- A camera head stands on the flat sheet roof of a robot's electronics cover. This part joins the two, and houses a video switch.
- Datum: the head's vertical axis, at roof height; y runs to the rear.
- Roof: flat from y −110 to 143, and 128 to each side. M4 screws come up from below at (±100, −88), (±100, 39), (±46, −27) and (±34, 39).
- Head: flat base 76 across, four M4 threads at radius 30, at 45°. Leads drop at the centre and at radius 29 on the four axes. Four M3 button heads, 5.7 across, stand 1.7 out of the base at radius 15, at 45°.
- Video switch: 60 x 36 x 15, centred at y −61, with M4 holes 37 to each side, in lugs 3 thick that lie level with its lower face and make it 86 across. It is plugged from below before this part goes on the roof.
- Two M12 fittings, one to the side and one to the front, up to 17 mm across where they meet the part.
- IP54 at the joint with the roof; 40 a year.

The part needs a box, ten screw bosses, a seal groove and two ports. Folded sheet would need the bosses added and the corners sealed, and a mould would never pay at 40 a year. Printed PA12 gives all of it in one piece.

The box is 220 x 147 and 26 high. Under the 3.5 roof the switch takes 15 and leaves 7.5 below it. The ports sit at height 13, so fittings 17 mm across pass 0.5 above the 4 mm foot and end about where the top edge starts to round. The walls are 2.5.

Eight bosses take brass inserts for the screws from below, and two shorter ones carry the switch. The foot stands out 10, and 20 at the rear. A groove in it, 8 wide and 2 deep, holds a foam gasket. The roof has four 4.5 holes for the head, a 40 mm opening at the centre, which clears the M3 heads by 2, and four 10 mm holes for leads.

The model, in CadQuery:

```python
"""Plinth. y is measured from the robot's front axle, so the head's axis lies at y = 395; z = 0 is the cover's roof."""

import math
import cadquery as cq

GASKET_SQUEEZED = 2
HEAD_Y, PLINTH_X, PLINTH_Y, PLINTH_H, PLINTH_WALL = 395, 110, (297, 444), 26, 2.5
PLINTH_ROOF, PLINTH_FOOT, PLINTH_FOOT_T, PLINTH_TAIL, PLINTH_GROOVE = 3.5, 10, 4, 20, (-1, 7)  # the groove for its gasket is measured from the walls
PLINTH_SCREWS = [(k * x, y) for k in (-1, 1) for x, y in ((100, 307), (100, 434), (46, 368), (34, 434))]
BOWL_SCREW_R = 30
BOWL_LEAD_R = 29
JACK_Y, JACK_Z, PLINTH_GLAND_X = 343, 13, 45
SWITCHER, SWITCHER_AT, SWITCHER_HOLES = (60, 36, 15), (0, 334), [(-37, 0), (37, 0)]
CLEAR = {3: 3.4, 4: 4.5, 5: 5.5, 6: 6.6, 8: 8.4}


def polar(r, angle, centre=(0, 0)):
    return centre[0] + r * math.cos(math.radians(angle)), centre[1] + r * math.sin(math.radians(angle))


def ring_of(r, count, first=0, centre=(0, 0)):
    return [polar(r, first + 360 * k / count, centre) for k in range(count)]


def shifted(points, by):
    return [(x + by[0], y + by[1]) for x, y in points]


def panel(x0, x1, y0, y1, r, height):
    return (
        cq.Workplane("XY", origin=(x0, y0, 0))
        .box(x1 - x0, y1 - y0, height, centered=False)
        .edges("|Z")
        .fillet(r)
    )


def pins(points, z, d, length):
    """Upright cylinders that start at z; a negative length goes down."""
    return cq.Workplane("XY", origin=(0, 0, z)).pushPoints(points).circle(d / 2).extrude(length)


BOWL_SCREWS = ring_of(BOWL_SCREW_R, 4, 45, (0, HEAD_Y))
SWITCHER_Z, SWITCHER_SCREWS = PLINTH_H - PLINTH_ROOF - SWITCHER[2], shifted(SWITCHER_HOLES, SWITCHER_AT)


def plinth_plan(out, height):
    return panel(-PLINTH_X - out, PLINTH_X + out, PLINTH_Y[0] - out, PLINTH_Y[1] + out, 10 + out, height)


def plinth_band(inner, outer, height):
    return plinth_plan(outer, height).cut(plinth_plan(inner, height))


def make_plinth():
    """Carries the camera head, whose base the names call the bowl, and the video switch under its roof. A groove in its foot holds the gasket."""
    h, ceiling = PLINTH_H, PLINTH_H - PLINTH_ROOF
    foot = panel(-PLINTH_X - PLINTH_FOOT, PLINTH_X + PLINTH_FOOT, PLINTH_Y[0] - PLINTH_FOOT, PLINTH_Y[1] + PLINTH_TAIL, 14, PLINTH_FOOT_T)
    video_socket = cq.Workplane("YZ", origin=(PLINTH_X, JACK_Y, JACK_Z)).circle(12.3 / 2).extrude(-PLINTH_WALL)
    cable_gland = cq.Workplane("XZ", origin=(PLINTH_GLAND_X, PLINTH_Y[0], JACK_Z)).circle(12.3 / 2).extrude(-PLINTH_WALL)
    return (
        plinth_plan(0, h)
        .faces(">Z")
        .edges()
        .fillet(5)
        .union(foot)
        .cut(plinth_plan(-PLINTH_WALL, ceiling))
        .cut(plinth_band(*PLINTH_GROOVE, GASKET_SQUEEZED))
        .union(pins(PLINTH_SCREWS, 0, 10, ceiling))
        .union(pins(SWITCHER_SCREWS, ceiling, 10, 3 - SWITCHER[2]))
        .cut(pins(BOWL_SCREWS, h, CLEAR[4], -PLINTH_ROOF))
        .cut(pins(PLINTH_SCREWS, 0, 5, 10))
        .cut(pins(SWITCHER_SCREWS, SWITCHER_Z + 3, 5, 10))
        .cut(pins([(0, HEAD_Y)], h, 40, -PLINTH_ROOF))
        .cut(pins(ring_of(BOWL_LEAD_R, 4, 0, (0, HEAD_Y)), h, 10, -PLINTH_ROOF))
        .cut(video_socket)
        .cut(cable_gland)
    )


result = make_plinth()
```
